This housing hangs under a toy vehicle's deck and carries one driven wheel; the same piece must serve left and right, 100,000 a year. The datum is the wheel's axis, x forward, z outboard. The deck's underside is 11 mm above it, with 4.0 mm holes every 7 mm from x = -7 to 14 at z = 0. The motor lies inboard on an axis at x = 8.5: a 20.1 x 15.1 mm can, 25 mm long, with a 6.15 mm nose facing outboard. The motor's shaft ends 28.6 mm inboard of the can's front face; the opposite housing, with the same motor, has its pegs 70 mm away. Gears up to 12.75 mm across turn on 2 mm steel pins, 18 mm long, at x = 0 and -8.5; the first starts at z = -3.5 on the axis, the second at z = -1.3. Separate covers close both sides. Two 1.2 mm wires come in from the front, already soldered to the motor. The tyre is 40 mm across, and nothing behind the axis may reach past it. A stalled wheel puts 0.13 N m on the housing.

Left and right differ only by a half turn, so the case is symmetrical where it meets the deck: four pegs above and four below. The pegs span 21 mm, so the stalled wheel loads the end ones with 130 / 21 = 6 N.

A 1.3 mm bulkhead separates gears from motor. Both pins press into 1.98 mm bores from the gear side. The second gear stands on a post beside the first gear's teeth. A full post would touch them, so its near half is cut away.

The body is 37 x 22 mm with 1.25 mm walls. Its rear corners lie 19.3 mm from the axis, inside the tyre's 20.

The front wall has an open slit 2.7 mm wide toward the motor side, so the finished lead slides in with the motor. Two ledges guard it.

It is moulded in ABS and parted through the pegs, with draft both ways. The two halves of the tool meet in the bulkhead. Posts against the walls take screws and dowels for the covers.

The part in CadQuery (millimetres):

```python
"""Gear case. Gears lie outboard of its bulkhead, the motor inboard. Pegs above and below let it serve either side."""

from math import radians, tan
import cadquery as cq

P = 7  # grid
RIM = 1.1
WEB = 1.2
HOLE = 4
GRIP, SLIP = 0.09, 0.1  # a peg's two lands are over its hole's size, the rest of it under
LAND_W, LAND_L, LAND_RAMP = 0.8, 2, 0.5  # they spring the 6.2 mm ring round the deck's hole oval: about 14 N a peg
PEG, PEG_L, LEAD = HOLE - SLIP, 3, 0.4
GROOVE_W = 1.4
GROOVE_L = 2.1
DRAFT = 0.5
CASE_FRONT, CASE_H, CASE_WALL, CASE_R = 20, 22, 1.25, 2.5
CASE_BACK, CASE_PEGS = -17, (-P, 0, P, 2 * P)  # rear corners and pegs lie inside the tyre, which stays on the floor when the nose climbs a wall
CASE_IN, CASE_OUT = -12, 3.7  # the faces for the motor cap and the gear cover
BULKHEAD = (-5.5, -4.2)  # leaves 1.8 between the shaft ends of the two motors
POST_D = 4.4
POST_INSET = 2.4
PILOT = 1.65
DOWEL = 2
FRONT_POST, REAR_POST, POST_Y, CAP_SCREW_X = CASE_FRONT - POST_INSET, CASE_BACK + POST_INSET, CASE_H / 2 - POST_INSET, -4
COVER_SCREWS = [(FRONT_POST, -POST_Y), (REAR_POST, POST_Y)]
COVER_DOWELS = [(FRONT_POST, POST_Y), (REAR_POST, -POST_Y)]
CAP_SCREWS = [(CAP_SCREW_X, POST_Y), (CAP_SCREW_X, -POST_Y)]
CAP_DOWELS = [(REAR_POST, POST_Y), (REAR_POST, -POST_Y)]
LEAD_Y = -5  # where the lead enters the front wall
SLIT_W = 2.7
SLIT_X = 16.2
MODULE = 0.5
PINION = 10
WHEEL = 24
CENTRES = MODULE * (PINION + WHEEL) / 2
FACE = 1.7
GEAR_Z, GEAR_GAP, END_PLAY = -3.5, 0.5, 0.15
GEAR_HUB_R = 2
GEAR_STEP = FACE + GEAR_GAP
PIN, PIN_L, PIN_PLAY, PIN_GRIP, PIN_LEAD = 2, 18, 0.1, 0.02, 0.3
AXLE_PIN_Z, COUNTER_PIN_Z = BULKHEAD[0], -6.4  # both are pressed into the empty case: one flush with the bulkhead, one to the floor of its hole
MOTOR_NOSE = (6.15, 1.7)


def lands(bore, start, end):
    """Two narrow lands along x, in the plane z = 0, that grip a bore."""
    r = (bore + GRIP) / 2
    return (
        cq.Workplane("XY")
        .polyline([(start, 0), (start, r), (end, r), (end + LAND_RAMP, r - GRIP - SLIP), (end + LAND_RAMP, 0)])
        .close()
        .revolve(360, (0, 0, 0), (1, 0, 0))
        .intersect(cq.Workplane("XY").box(4 * end, 2 * bore, LAND_W))
    )


def peg():
    """A peg along +x from a block's edge, grooved on both sides to just short of its tip."""
    grooves = (
        cq.Workplane("XY")
        .pushPoints([(0, 0, side * (WEB + PEG) / 2) for side in (-1, 1)])
        .box(2 * GROOVE_L, GROOVE_W, PEG)
    )
    return (
        cq.Workplane("YZ", origin=(-RIM / 2, 0, 0))
        .circle(PEG / 2)
        .extrude(PEG_L + RIM / 2)
        .faces(">X")
        .edges()
        .chamfer(LEAD)
        .union(lands(HOLE, -RIM / 2, LAND_L))
        .cut(grooves)
    )


def post(d, down, up, draft=DRAFT):
    """A round post that narrows both ways from z = 0."""
    slope = tan(radians(draft))
    return (
        cq.Workplane("XZ")
        .polyline([(0, -down), (d / 2 - down * slope, -down), (d / 2, 0), (d / 2 - up * slope, up), (0, up)])
        .close()
        .revolve(360, (0, 0, 0), (0, 1, 0))
    )


def cored(d, depth):
    """The room of a core pin that enters at z = 0 from either side and narrows to its tip."""
    return post(d, depth, depth)


def lead_in(d, size=PIN_LEAD):
    """The chamfer at the mouth of a bore, which may run either way from z = 0."""
    return post(d + 2 * size, 2 * size, 2 * size, 45)


def case_outline(inset=0):
    return (
        cq.Sketch()
        .push([((CASE_FRONT + CASE_BACK) / 2, 0)])
        .rect(CASE_FRONT - CASE_BACK - 2 * inset, CASE_H - 2 * inset)
        .reset()
        .vertices()
        .fillet(CASE_R - inset)
    )


def case_room(posts, floor, mouth):
    """The inside of the case, less the screw posts that stand against its walls. It widens from floor to mouth."""
    widening = abs(mouth - floor) * tan(radians(DRAFT))
    room = (
        cq.Workplane("XY", origin=(0, 0, mouth))
        .placeSketch(case_outline(CASE_WALL - widening))
        .extrude(floor - mouth, taper=DRAFT)
    )
    for x, y in posts:
        corner = x in (FRONT_POST, REAR_POST)
        outline = cq.Sketch().rect(POST_D * (1 + corner), 2 * POST_D).vertices().fillet(POST_D / 2 - 0.3)
        centre = (x + corner * POST_D / 2 * x / abs(x), y + POST_D / 2 * y / abs(y), floor)
        room = room.cut(cq.Workplane("XY", origin=centre).placeSketch(outline).extrude(mouth - floor, taper=DRAFT))
    return room


def lead_slit():
    """Through front wall and bulkhead, from the cap's face up to the plane of the pegs: the lead slides in with its motor."""
    length = CASE_FRONT + 1 - SLIT_X
    widening = -CASE_IN * tan(radians(DRAFT))
    return (
        cq.Workplane("XY", origin=(SLIT_X + length / 2, LEAD_Y, CASE_IN))
        .rect(length + 2 * widening, SLIT_W + 2 * widening)
        .extrude(-CASE_IN, taper=DRAFT)
    )


low, high = BULKHEAD
part = cq.Workplane("XY").placeSketch(case_outline()).extrude(CASE_OUT, taper=DRAFT)
part = part.union(cq.Workplane("XY").placeSketch(case_outline()).extrude(CASE_IN, taper=DRAFT))
for end in (2, CASE_IN):
    for s in (-1, 1):
        # ledges that guard the lead
        part = part.union(
            cq.Workplane("XY", origin=(CASE_FRONT, s * (CASE_H / 2 - 1.3), 0)).rect(5.4, 2.5).extrude(end, taper=DRAFT)
        )
part = part.cut(case_room(COVER_SCREWS + COVER_DOWELS, high, CASE_OUT))
part = part.cut(case_room(CAP_SCREWS + CAP_DOWELS, low, CASE_IN))

# Seats of the two pins; the second cluster stands on a half post, which keeps clear of the first one's teeth
part = part.union(
    cq.Workplane("XY", origin=(0, 0, high)).circle(GEAR_HUB_R).extrude(GEAR_Z - END_PLAY / 2 - high)
)
part = part.union(
    post(POST_D, high - COUNTER_PIN_Z + WEB, GEAR_Z + GEAR_STEP - END_PLAY / 2 - high).translate((-CENTRES, 0, high))
)
widening = -high * tan(radians(DRAFT))
part = part.cut(
    cq.Workplane("XY", origin=(-CENTRES + POST_D / 2, 0, 0))
    .rect(POST_D + 2 * widening, 2 * POST_D + 2 * widening)
    .extrude(high, taper=DRAFT)
)
for place in ((-CENTRES, 0, COUNTER_PIN_Z), (0, 0, AXLE_PIN_Z)):
    part = part.cut(cq.Workplane("XY", origin=place).circle((PIN - PIN_GRIP) / 2).extrude(PIN_L))
part = part.cut(
    cq.Workplane("XY", origin=(CENTRES, 0, CASE_IN))
    .circle((MOTOR_NOSE[0] + PIN_PLAY) / 2)
    .extrude(CASE_OUT - CASE_IN)
)
part = part.cut(lead_in(MOTOR_NOSE[0] + PIN_PLAY).translate((CENTRES, 0, low)))
part = part.cut(lead_slit())
for places, z, d, depth in (
    (COVER_SCREWS, CASE_OUT, PILOT, 8.5),
    (CAP_SCREWS, CASE_IN, PILOT, 6),
    (COVER_DOWELS, CASE_OUT, DOWEL + 0.15, 8.5),
    (CAP_DOWELS, CASE_IN, DOWEL + 0.15, 6),
):
    for x, y in places:
        part = part.cut(cored(d, depth).translate((x, y, z)))
for x in CASE_PEGS:
    for s in (-1, 1):
        part = part.union(peg().rotate((0, 0, 0), (0, 0, 1), s * 90).translate((x, s * CASE_H / 2, 0)))

result = part
```
